In the wrist of a welding robot a short vertical shaft takes the drive from a mitre gear down to a spur gear. Design that shaft; we need 300 a year.

All distances are down from the point where the mitre gears' axes cross. The bought mitre gear has an 8 mm bore, a 3 mm cross pin at 14.5 and its back at 19. Two 698 bearings (8 × 19 × 6) sit at 19 to 25 and 64 to 70; the lower one needs a shoulder beneath it. The sleeve that holds them ends in a flange, 27 mm across, that reaches down to 73. The driven gear is module 1 with 60 teeth, on an axis 45 mm away, and its teeth run from 74 to 82. Stay at least 6 mm below the crossing point, because the other shaft ends close beside it, and above 85, where the cap begins. Peak torque is 0.62 N m at up to 5,400 rpm, in grease.

A centre distance of 45 mm with 60 teeth at module 1 leaves 30 teeth for this side, 32 mm over the tips. I cut them on the shaft itself. A separate pinion would need another fit and another way to lock it.

The piece is 75 mm long, from 8 to 83 mm below the crossing point, turned on a centre from 42CrMo4. The journal is ground to 8.008 mm for both bearings and the mitre gear. An 11 mm collar begins at 70 and carries the lower bearing's inner ring without touching the outer. The teeth run from 73.5 to 83, so they clear the sleeve's flange by 0.5 mm and cover the mating gear at both ends; they are hobbed and induction-hardened.

The cross hole is 2.98 mm, so the 3 mm pin presses in. At 0.62 N m each of its two shear planes carries 78 N, about 11 MPa. Strength is no concern here; running true at 5,400 rpm is, hence the ground journal.

The part in CadQuery (millimetres):

```python
"""Offset shaft. z = 0 is its upper end, 8 mm below the point where the mitre gears' axes cross; z runs down."""

from math import acos, cos, degrees, pi, radians, sin, tan
import cadquery as cq

LEAD_IN = 0.5
TIGHT = 0.02  # comes off a hole that a pin or bearing is pressed into
TWIST_MODULE = 1
TWIST_PINION = 30
MITRE_PIN = 14.5
MITRE_NOSE, PIN_D = 8, 3  # both shafts end this far from the apex

JOURNAL_R, JOURNAL_END = 8.008 / 2, 62  # 8 m5 for two bearings 698
SHOULDER_R = 11 / 2
TEETH_START, TEETH_END = 65.5, 75
TIP_R = TWIST_MODULE * (TWIST_PINION + 2) / 2
BACKLASH = 0.06 * TWIST_MODULE


def polar(radius, angle):
    return radius * cos(radians(angle)), radius * sin(radians(angle))


def half_tooth(module, count, backlash, radius):
    """Half the angle that an involute tooth of 20 degrees spans at a radius."""
    pitch, pressure = module * count / 2, radians(20)
    here = acos(min(pitch * cos(pressure) / radius, 1))
    return degrees((pi * module / 2 - backlash) / (2 * pitch) + tan(pressure) - pressure - tan(here) + here)


def tooth_gaps(module, count, backlash, start, end):
    """What the hob takes from a blank."""
    root, top = module * (count / 2 - 1.25), TIP_R + 0.1
    middle = (root + top) / 2
    root_half, middle_half, top_half = (half_tooth(module, count, backlash, r) for r in (root, middle, top))
    step = 360 / count
    gaps = cq.Workplane("XY", origin=(0, 0, start)).circle(top + 1).moveTo(*polar(root, -root_half))
    for k in range(count):
        a = k * step
        gaps = (
            gaps.threePointArc(polar(middle, a - middle_half), polar(top, a - top_half))
            .threePointArc(polar(top, a), polar(top, a + top_half))
            .threePointArc(polar(middle, a + middle_half), polar(root, a + root_half))
            .threePointArc(polar(root, a + step / 2), polar(root, a + step - root_half))
        )
    return gaps.close().extrude(end - start)


shaft = (
    cq.Workplane("XZ")
    .polyline([
        (0, 0),
        (JOURNAL_R - LEAD_IN, 0),
        (JOURNAL_R, LEAD_IN),
        (JOURNAL_R, JOURNAL_END),
        (SHOULDER_R, JOURNAL_END),
        (SHOULDER_R, TEETH_START),
        (TIP_R - LEAD_IN, TEETH_START),
        (TIP_R, TEETH_START + LEAD_IN),
        (TIP_R, TEETH_END - LEAD_IN),
        (TIP_R - LEAD_IN, TEETH_END),
        (0, TEETH_END),
    ])
    .close()
    .revolve(360, (0, 0, 0), (0, 1, 0))
)

cross_pin = (
    cq.Workplane("YZ", origin=(0, 0, MITRE_PIN - MITRE_NOSE))
    .circle((PIN_D - TIGHT) / 2)
    .extrude(4.1, both=True)
)

result = shaft.cut(tooth_gaps(TWIST_MODULE, TWIST_PINION, BACKLASH, TEETH_START, TEETH_END)).cut(cross_pin)
```
